In a spring-driven rotary switch, a rotor plate behind a steel bracket must turn a row of plastic sleeves in front of it. This part joins them through the bracket and bears the 8 mm steel shaft, which turns separately inside it.

Distances run back from the rearmost sleeve's end face:

- Sleeve: socket 6.8 mm deep, four flats 12 mm across, corners on a 14.4 mm circle, 0.5° taper.
- Bracket: 1.6 to 3.6 mm, with a 16.2 mm round hole.
- Rotor plate: 3.85 to 7.85 mm, hole with four flats 12.1 mm across, corners on a 16.1 mm circle, in line with the sleeve's.
- Crank on the shaft: from 8.1 mm; it must not be touched.
- Room in front of the bracket: 25 mm diameter.
- Loads: 200 N across the shaft; 1.75 N m in use, 4.5 N m if the handle is forced against stuck contacts.
- Assembly: from the front, through the bracket.
- Quantity: 3,000 a year.

Two sets of flats with a journal between them make a shape that a mould gives in one shot. Acetal slides well on steel, both on the shaft and in the bracket.

- **Journal:** 16 mm in the 16.2 mm hole. Pressure is 200 / (16 × 2) = 6 MPa.
- **Rear flats:** only 3.55 mm of them lie in the rotor plate, so I carry their corners out to 15.9 mm, which still passes through the bracket. At 4.5 N m the edge pressure is 3 × 4500 / (4 × 3.55 × 5.27²) = 34 MPa. Corners on the sleeve's smaller circle would see about 60 MPa, close to what acetal bears.
- **Front flats:** 6.5 mm long, which leaves 0.3 mm at the bottom of the socket.
- **Flange:** 20 mm across. It meets the bracket after 0.2 mm of end play, while the rear end is still 0.5 mm short of the crank.
- **Bore:** tapers from 8.45 to 8.2 mm for the core pin.

The mould parts at the flange, so no seam crosses the journal.

The model, in build123d:

```python
"""Bush."""

from build123d import *

CUT, COMMON = Mode.SUBTRACT, Mode.INTERSECT
PITCH, COPPER = 29, 2
POLES = [(k - 1.5) * PITCH + COPPER / 2 for k in range(4)]
STACK = 2.5 * PITCH
SLEEVE_GAP = 5.2
DOG_D = 14.4
DOG_FLATS = 12
DOG_L = 12
PLATE = 2
CRANK_T = 4
CRANK_Y = STACK + PLATE + CRANK_T + 0.5
BUSH_D = 16
BUSH_Y = POLES[-1] + PITCH - SLEEVE_GAP / 2
BUSH_FLANGE, BUSH_GAP = STACK - BUSH_Y - 0.2, 0.7  # the gap to the crank lets the stack of sleeves grow in warmth and damp
SHAFT = 8


def raised(sketch, z0, z1, draft=0, mode=Mode.ADD, on=Plane.XY, blend=0):
    """Extrudes a sketch from z0 to z1, narrowing by the draft, its far edges rounded by the blend."""
    solid = Solid.extrude_taper(sketch.face(), (0, 0, abs(z1 - z0)), draft) if draft else Solid.extrude(sketch.face(), (0, 0, abs(z1 - z0)))
    if blend:
        solid = solid.fillet(blend, solid.edges().group_by(Axis.Z)[-1])
    add(on.offset(z0) * (solid if z1 > z0 else solid.mirror(Plane.XY)), mode=mode)


def pegs(places, d, z0, z1, **how):
    """Round bosses or holes."""
    for place in places:
        with BuildSketch() as s, Locations(place):
            Circle(d / 2)
        raised(s.sketch, z0, z1, **how)


def dog(play, d=DOG_D):
    """Four flats with their corners on a circle of diameter d, for either end of the bush; the play is added to both sizes."""
    with BuildSketch() as s:
        Circle((d + play) / 2)
        Rectangle(DOG_FLATS + play, DOG_FLATS + play, mode=COMMON)
    return s.sketch


journal, end, nose = STACK + PLATE - BUSH_Y, CRANK_Y - BUSH_Y - BUSH_GAP, SLEEVE_GAP - DOG_L + 0.3
with BuildPart() as p:
    raised(dog(-0.1), 0, nose, 0.5)
    pegs([(0, 0)], BUSH_D + 4, 0, BUSH_FLANGE)
    pegs([(0, 0)], BUSH_D, 0, journal, draft=0.5)
    raised(dog(-0.1, BUSH_D), journal, end, 0.5)
    pegs([(0, 0)], SHAFT + 0.45, nose, end, draft=0.5, mode=CUT)

result = p.part
```
